Under a toy quadcopter's hull, this part carries a 12 g battery pack, 17 wide, 42 long and 8.5 high, which the user slides in from the tail and releases with one finger, and which must stay put in a 1.5 m fall. In mm from the rotors' middle (x, y; nose toward −y) and the floor (z), the hull's underside is at z 7 and 26.4 wide, rising to z 8.6 ahead of y −22; bosses for 1.4 mm screws stand at (±11.45, −16) and (±11.4, 25.2), with other parts filling the space between them and z 7. A deck at z 11.4 carries a foam pad 8 × 34 × 1, and a foam buffer 13 × 5.6 × 2.5 goes in front of the pack, both giving 25 kPa when squeezed by 30%; the craft stands on feet at z 0, and 50,000 are made yearly.

The pack's height sets the tray. With its floor's top at z 2.2, the pack ends at 10.7 and squeezes the pad from 1 to 0.7 mm. That is 30%, so the pad presses with 0.025 × 270 = 6.8 N. The front wall leaves 1.8 mm for the 2.5 mm buffer, which pushes the pack back.

A tongue in the floor, 9 mm wide and 1 mm thick, carries a barb behind the pack. The barb is 1.5 mm high with a square face, so a pull does not cam it down, and the pack can rise only 0.7 mm. Bending the tongue 1.5 mm over its 14.5 mm length strains the root by 3 × 1 × 1.5 / (2 × 14.5²) = 1.1%, which ABS takes. Its lip runs past the tray's end for the finger.

A 1 mm flange with four screw ears lies under the hull, and a chin closes the nose. All of it pulls vertically, so it is moulded in ABS in a two-plate mould.

CAD program (build123d, mm):

```python
"""Belly cover."""

import functools
import math
from build123d import *

WALL = 1
DRAFT = 1.5
SHUT_OFF_LEAN = 3.5  # of an open end, where the mould's halves shut on each other
SHUT_OFF = math.tan(math.radians(SHUT_OFF_LEAN))
PLAY = 0.1  # between mouldings that lie in one another
CLEAR_D = 1.7
TUB_HALF = 13.2
TUB_PLAN = ((-29.5, 26, 10.2), (TUB_HALF, 17, 20), (12.9, 26.9, 1.7))
TUB_Z0 = 7
LIP_Z0 = 8.6
BELLY_SCREWS = ((11.45, -16), (11.4, 25.2))
SCREW_EAR_R = 1.85
CELL_L = 40
CELL_BOARD_L = 2
CELL_FRONT_Y = -20.1
CELL_BACK_Y = CELL_FRONT_Y + CELL_L + CELL_BOARD_L
BELLY_Z0, BELLY_FLANGE_Z = 1.2, 6
BAY_Z = BELLY_Z0 + WALL
BAY_HALF, BAY_END_Y = 8.9, 24.6
BELLY_PLAN = ((-23.6, 40, 3.5), (BAY_HALF + WALL, 30, 0))
FLANGE_FRONT_Y = -18.3
BELLY_VENTS, BELLY_VENT_D = (-16, 5), 1.4
BAY_FRONT_Y = -21.9
LATCH_W, LATCH_L, LATCH_SLOT, LATCH_LIP = 9, 14.5, 1.1, 5.5  # length from its root to the catch; a finger presses the lip down
BARB_W, BARB_H, BARB_CREST, BARB_L = 7, 1.5, 0.7, 3.5  # square to the pack, and twice as high as the room over it
BUFFER_Z = 5.5


def both_sides(points):
    return [(side * x, *rest) for x, *rest in points for side in (1, -1)]


def plan(rows, inset=0.0):
    """A symmetric outline seen from above, with an arched or a straight front."""
    (front, arch, corner), *side = rows
    half = side[0][0]
    shoulder = front + arch - math.sqrt(arch**2 - half**2) if arch else front
    right = [(half, shoulder, corner), *(p for p in side if p[0] != half or p[2] or p is side[-1])]
    with BuildSketch() as outline:
        with BuildLine():
            Polyline(*[(x, y) for x, y, _ in right], *[(-x, y) for x, y, _ in right[::-1]])
            ThreePointArc((-half, shoulder), (0, front), (half, shoulder)) if arch else Line((-half, front), (half, front))
        make_face()
        for x, y, radius in right:
            if radius:
                fillet([v for v in outline.vertices() if math.hypot(abs(v.X) - x, v.Y - y) < 0.01], radius)
        if inset:
            offset(amount=-inset, kind=Kind.INTERSECTION)
    return outline.sketch


def tapered(sketch, z0, z1, lean=DRAFT):
    """The sketch at z0, drawn to z1 and narrowing on its way."""
    with BuildPart() as body:
        extrude(sketch.face().moved(Location((0, 0, z0))), amount=z1 - z0, dir=(0, 0, 1))
        if lean:
            draft(body.faces().sort_by(Axis.Z)[1:-1], Plane((0, 0, z0), z_dir=(0, 0, z1 - z0)), lean)
    return body.part


def prism(plane, points, start, end):
    """A polygon on a plane, drawn along its normal from start to end."""
    with BuildPart() as body:
        with BuildSketch(plane.offset(start)):
            Polygon(*points, align=None)
        extrude(amount=end - start, dir=plane.z_dir)
    return body.part


def behind(y, z, lean):
    """All that lies toward the tail of a leaning plane through (y, z)."""
    return prism(Plane.YZ, [(y - z * lean, 0), (40, 0), (40, 35), (y + (35 - z) * lean, 35)], -20, 20)


def bay_room(top=LIP_Z0):
    with BuildPart() as room:
        add(tapered(plan(BELLY_PLAN, WALL + 0.05), top, BAY_Z, 1))
        fillet(room.faces().sort_by(Axis.Z)[0].edges(), 0.4)
        add(behind(BAY_FRONT_Y, BUFFER_Z, -math.tan(math.radians(1))), mode=Mode.INTERSECT)
    return room.part


@functools.cache
def make_belly_cover():
    across = lambda corners: prism(Plane.YZ, corners, -20, 20)
    with BuildPart() as belly:
        # tray, with a chin that rises to the nose's floor
        add(tapered(plan(BELLY_PLAN), BELLY_FLANGE_Z, BELLY_Z0, 1))
        fillet(belly.faces().sort_by(Axis.Z)[0].edges(), 1.2)
        add(tapered(plan(BELLY_PLAN), BELLY_FLANGE_Z, LIP_Z0 - PLAY, 1))
        add(across([(FLANGE_FRONT_Y, TUB_Z0), (35, TUB_Z0), (35, 15), (FLANGE_FRONT_Y - 3, 15)]), mode=Mode.SUBTRACT)
        add(behind(BAY_END_Y, BAY_Z + 2, SHUT_OFF), mode=Mode.SUBTRACT)
        # flange under the tub's wall
        with BuildSketch(Plane.XY.offset(BELLY_FLANGE_Z)):
            add(plan(TUB_PLAN, PLAY))
            with Locations((0, FLANGE_FRONT_Y)):
                Rectangle(40, 40, align=(Align.CENTER, Align.MAX), mode=Mode.SUBTRACT)
            with Locations(*both_sides(BELLY_SCREWS)):
                Circle(SCREW_EAR_R)
        extrude(amount=TUB_Z0 - BELLY_FLANGE_Z)
        add(bay_room(), mode=Mode.SUBTRACT)
        # latch behind the battery: a tongue between two slots, with its lip and barb
        with BuildSketch(Plane.XY.offset(BELLY_Z0)):
            with Locations((0, CELL_BACK_Y)):
                RectangleRounded(LATCH_W, 2 * LATCH_LIP, 2)
        extrude(amount=WALL)
        with BuildSketch(Plane.XY.offset(BELLY_Z0)):
            with Locations((0, CELL_BACK_Y)), GridLocations(LATCH_W + LATCH_SLOT, 0, 2, 1):
                SlotOverall(2 * LATCH_L, LATCH_SLOT, rotation=90)
            with Locations(*[(0, y) for y in BELLY_VENTS]):
                Circle(BELLY_VENT_D / 2)
        extrude(amount=WALL, mode=Mode.SUBTRACT)
        barb = [(0, -0.2), (BARB_L, -0.2), (BARB_L, 0), (BARB_CREST, BARB_H), (0, BARB_H)]
        add(prism(Plane.YZ, [(CELL_BACK_Y + y, BAY_Z + z) for y, z in barb], -BARB_W / 2, BARB_W / 2))
        with Locations(*[(x, y, TUB_Z0) for x, y in both_sides(BELLY_SCREWS)]):
            Hole(CLEAR_D / 2, WALL)
    return belly.part


result = make_belly_cover()
```
